Behind a glass machine a portal steadies the top of a tall column. Two uprights carry its crossbeam, and this is one of them.
- Datum: the top face of the foot plate, at the upright's axis. The plate is 180 mm along the line and 110 mm across it.
- M8 nuts sit on the plate 70 mm to each side along the line, and a spanner must reach them.
- The crossbeam's underside is 697 mm above the datum and parallel to it. The beam is 80 mm wide.
- A brace meets the rear face at the joint with the beam. On one upright a second brace meets the side, about 70 mm above the plate.
- Load: assume 1 kN sideways at the beam, shared by two uprights. Sway under 0.3 mm.
- 50 a year.

Stiffness decides here, not strength. Each upright takes 500 N at the beam's centre, 737 mm up. Treated as a free-standing post without help from the braces, a 60 x 60 x 3 tube would sway 500 x 737³ / 3EI = 0.9 mm. An 80 x 80 x 6 tube in S235 sways 0.2 mm, and its stress is only 10 MPa.

The 80 mm width also matches the crossbeam, so the faces lie flush and the rear brace can be welded across both. On the foot plate it leaves 30 mm from the tube's side to the middle of each nut, enough for a spanner.

Both ends are sawn square, as plate and beam are parallel, and the length is the 697 mm between them. There are no holes, since everything that meets the tube is welded to it. One stop on the saw serves both pieces.

The part in CadQuery (millimetres):

```python
"""Portal riser."""

import math
import cadquery as cq

LEAN, BELT_HEIGHT = 6, 600
SILL_TOP = 180
PORTAL_TUBE = (80, 80, 6)
POST_V = 440
POST_LENGTH = 2335
PORTAL_W = 2680
TIE_FLANGE = (110, 180, 12)


def sin(angle):
    return math.sin(math.radians(angle))


def cos(angle):
    return math.cos(math.radians(angle))


def tube(section, length, plane="XY"):
    """Box section along the plane's normal."""
    w, h, wall = section
    bore = (
        cq.Workplane(plane)
        .rect(w - 2 * wall, h - 2 * wall)
        .extrude(length)
        .edges("|Z")
        .fillet(wall)
    )
    return (
        cq.Workplane(plane)
        .rect(w, h)
        .extrude(length)
        .edges("|Z")
        .fillet(2 * wall)
        .cut(bore)
    )


def sill_level(v):
    """Where a leaning member at v meets the sills' top."""
    return (SILL_TOP - BELT_HEIGHT + v * sin(LEAN)) / cos(LEAN)


def post_top(v):
    return sill_level(v) + POST_LENGTH


section = PORTAL_TUBE
length = PORTAL_W - post_top(POST_V) - 2 * TIE_FLANGE[2]

result = tube(section, length)
```
